A small floor robot drives on two wheels, over tiles, wood and wet patches. Each needs a tread that grips without marking the floor. Datum: wheel centre, z outward along the axle, in mm.

- The wheel's drum is 36 across, from z −6.8 to 8, with a flange of 39 inboard of it.
- On the drum stand a bead, 0.5 high at z 3, and two opposite keys, 3.6 wide and 0.8 high, along its full width.
- The axle runs 21 above the floor.
- The wheel well leaves a radius of 22.5, and room out to z 10.
- Load 6.2 N; axle torque 0.028 N m running and 0.11 at stall.
- The tread must stay on without creeping or turning, and go on by hand.
- 400,000 a year.

Grip and quick fitting both call for something soft. TPE is moulded like any plastic, with no curing time, which helps at 400,000 a year.

The axle height fixes the outside at 42 mm once the tyre is on the wheel. The bore is 35.2 mm, so the tyre stretches by 0.8 mm, or 2.3 %, onto the drum. That is snug, yet easy to push on. But TPE keeps its volume: a tread moulded 42 mm across grows to √(42² + 36² − 35.2²) = 42.7 mm on the drum, which lifts the axle by 0.3 mm. So the outside is moulded at √(42² − 36² + 35.2²) = 41.3 mm, and comes out at 42 mm on the drum. The tyre is 14.8 mm wide and butts against the flange.

At stall the torque pulls with 0.11/0.018 = 6 N at the drum. Two notches over the keys take it, so the tyre needn't rely on friction when wet. A groove inside fits over the bead and stops it from creeping outward.

The tread has 24 cross grooves, 1.8 mm wide and 0.9 mm deep, which give edges that bite on strips and room for water. The mould parts round the middle of the tread, so the grooves draw straight out to both sides.

The model, in CadQuery:

```python
"""Tyre."""

import math

import cadquery as cq

LEFT, RIGHT = -1, 1
SIDES = (LEFT, RIGHT)
RIB = 1.2
DRAFT = 0.6
WHEEL_D = 42
WHEEL_W = 16
RIM_D = 36
TYRE_STRETCH = 0.8
TYRE_D = (WHEEL_D ** 2 - RIM_D ** 2 + (RIM_D - TYRE_STRETCH) ** 2) ** 0.5  # as moulded; on the drum it grows to WHEEL_D
RIM_BEAD = 0.5
BEAD_Z = 3
TREAD_RIBS = 24


def turned(*corners):
    """Revolves a profile of (radius, z) corners about Z."""
    return cq.Workplane("XZ").polyline(corners).close().revolve(360, (0, 0, 0), (0, 1, 0))


def rim_seat():
    """The drum on which the tyre sits, with two keys against turning and a bead against creeping off."""
    half, radius = WHEEL_W / 2, (RIM_D - TYRE_STRETCH) / 2
    base = cq.Workplane("XY", origin=(0, 0, RIB - half))
    drum = base.circle(radius).extrude(WHEEL_W - RIB, taper=DRAFT)
    foot, crest = radius - 0.2, radius + RIM_BEAD - 0.1
    bead = turned((0, BEAD_Z - 1.5), (foot, BEAD_Z - 1.5), (crest, BEAD_Z), (foot, BEAD_Z + 1.5), (0, BEAD_Z + 1.5))
    keys = (
        base.pushPoints([(side * RIM_D / 2, 0) for side in SIDES])
        .rect(1.6, 3.6)
        .extrude(WHEEL_W - RIB, taper=DRAFT)
    )
    return drum.union(bead).union(keys)


half = WHEEL_W / 2
middle = RIB / 2
depth = half - middle
inset = depth * math.tan(math.radians(DRAFT))

# The tread narrows from its middle toward both ends
tread = turned(
    (0, RIB - half),
    (TYRE_D / 2 - inset, RIB - half),
    (TYRE_D / 2, middle),
    (TYRE_D / 2 - inset, half),
    (0, half),
)

# The grooves between the ribs widen toward both ends
grooves = (
    cq.Workplane("XY", origin=(0, 0, RIB - half))
    .polarArray(TYRE_D / 2, 180 / TREAD_RIBS, 360, TREAD_RIBS)
    .rect(1.8 + 2 * inset, 1.8 + 2 * inset)
    .extrude(depth, taper=DRAFT)
)

result = (
    tread
    .cut(grooves)
    .cut(grooves.mirror("XY", (0, 0, middle)))
    .cut(rim_seat())
)
```
